A 50 mm square aluminium block, 100 mm long, sticks out sideways just behind a vertical side plate and carries one end of a suction duct. Your part fixes it to the plate.

Datum: the plate's outer face and the block's front face, at the block's mid-height. The block's near end is level with the plate's face and takes a hose. The plate stops short of the block: its edge slants from 6 mm in front of the block's front face, at the height of the block's top, to 53 mm at that of its bottom. Its front face has M4 threads 15 mm above and below centre, at 18 and 43 mm out from the plate. The plate has three M5 threads: 15 mm below centre at 51 mm in front of the block's front face, and 15 mm above centre at 26 and 51 mm.

The fitter must be able to move the block 2 mm forward or back before tightening. Someone may lean on the block's far end with 100 N, front to back. Clean room, wiped with alcohol. Quantity is 40 a year.

An angle with one leg on each face does the job, bent from 3.42 mm 304 sheet. It is 50 mm wide, like the block, with legs of 65 and 51 mm. Laser cutting and one bend need no tooling of their own, and stainless needs no paint.

Two slots, 38 × 5.5 mm, take the plate's three screws and give just over 2 mm backward and 5 mm forward. The block's screws have plain 4.5 mm holes, since one adjustment is enough.

The slots are also the weak place. They leave 39 mm of width, and 100 N at 100 mm from the plate gives 10,000 / (39 × 3.42² / 6) = 132 MPa. 304 yields at about 205 MPa, so the margin is about 1.5. The bend has a 4.5 mm inside radius, more than the sheet's thickness, and the slots start well clear of it.

The part in FreeCAD (millimetres):

```python
"""Elbow bracket. The origin is the brief's datum; y runs forward along the plate, z out from it, and x is vertical."""

import math

import FreeCAD as App
import Part
from FreeCAD import Vector

CLEAR = {3: 3.4, 4: 4.5, 5: 5.5, 6: 6.6}
BLOCK = 50
THICK = 3.42
BEND_R = 4.5
ELBOW_ANGLE = (BLOCK, 65, 51, THICK, BEND_R, 3)
ELBOW_SLOTS, ELBOW_SLOT_L = [(-15, 37), (15, 37)], 38
ELBOW_SEATS = [(x, z) for x in (-15, 15) for z in (18, 43)]


def angle(width, fixed, standing, t, r, corner):
    """A bent angle with its heel on the x axis: the fixed leg along y, the other along z."""
    def at(y, z):
        return Vector(-width / 2, y, z)

    c = r + t  # both bend radii share this centre, in y and z
    inner = c - r * math.sqrt(0.5)
    outer = c - c * math.sqrt(0.5)
    section = Part.Wire([
        Part.makePolygon([at(c, 0), at(fixed, 0), at(fixed, t), at(c, t)]).Edges[0],
        Part.makeLine(at(fixed, 0), at(fixed, t)),
        Part.makeLine(at(fixed, t), at(c, t)),
        Part.Arc(at(c, t), at(inner, inner), at(t, c)).toShape(),
        Part.makeLine(at(t, c), at(t, standing)),
        Part.makeLine(at(t, standing), at(0, standing)),
        Part.makeLine(at(0, standing), at(0, c)),
        Part.Arc(at(0, c), at(outer, outer), at(c, 0)).toShape(),
    ])
    bent = Part.Face(section).extrude(Vector(width, 0, 0))

    # the short edges at the free end of each leg
    corners = []
    for e in bent.Edges:
        p = e.CenterOfMass
        at_side = abs(abs(p.x) - width / 2) < 1e-4
        at_end = abs(p.y - fixed) < 1e-4 or abs(p.z - standing) < 1e-4
        if at_side and at_end:
            corners.append(e)
    return bent.makeFillet(corner, corners)


def slot(x, y, length, width, height):
    """A slot along y, centred on x, y, from z = 0 up."""
    r = width / 2
    low, high = y - length / 2 + r, y + length / 2 - r
    outline = Part.Wire([
        Part.makeLine(Vector(x + r, low, 0), Vector(x + r, high, 0)),
        Part.Arc(Vector(x + r, high, 0), Vector(x, high + r, 0), Vector(x - r, high, 0)).toShape(),
        Part.makeLine(Vector(x - r, high, 0), Vector(x - r, low, 0)),
        Part.Arc(Vector(x - r, low, 0), Vector(x, low - r, 0), Vector(x + r, low, 0)).toShape(),
    ])
    return Part.Face(outline).extrude(Vector(0, 0, height))


bracket = angle(*ELBOW_ANGLE)
for x, y in ELBOW_SLOTS:
    bracket = bracket.cut(slot(x, y, ELBOW_SLOT_L, CLEAR[5], THICK))
for x, z in ELBOW_SEATS:
    bracket = bracket.cut(Part.makeCylinder(CLEAR[4] / 2, THICK, Vector(x, 0, z), Vector(0, 1, 0)))

result = bracket
Part.show(result)
```
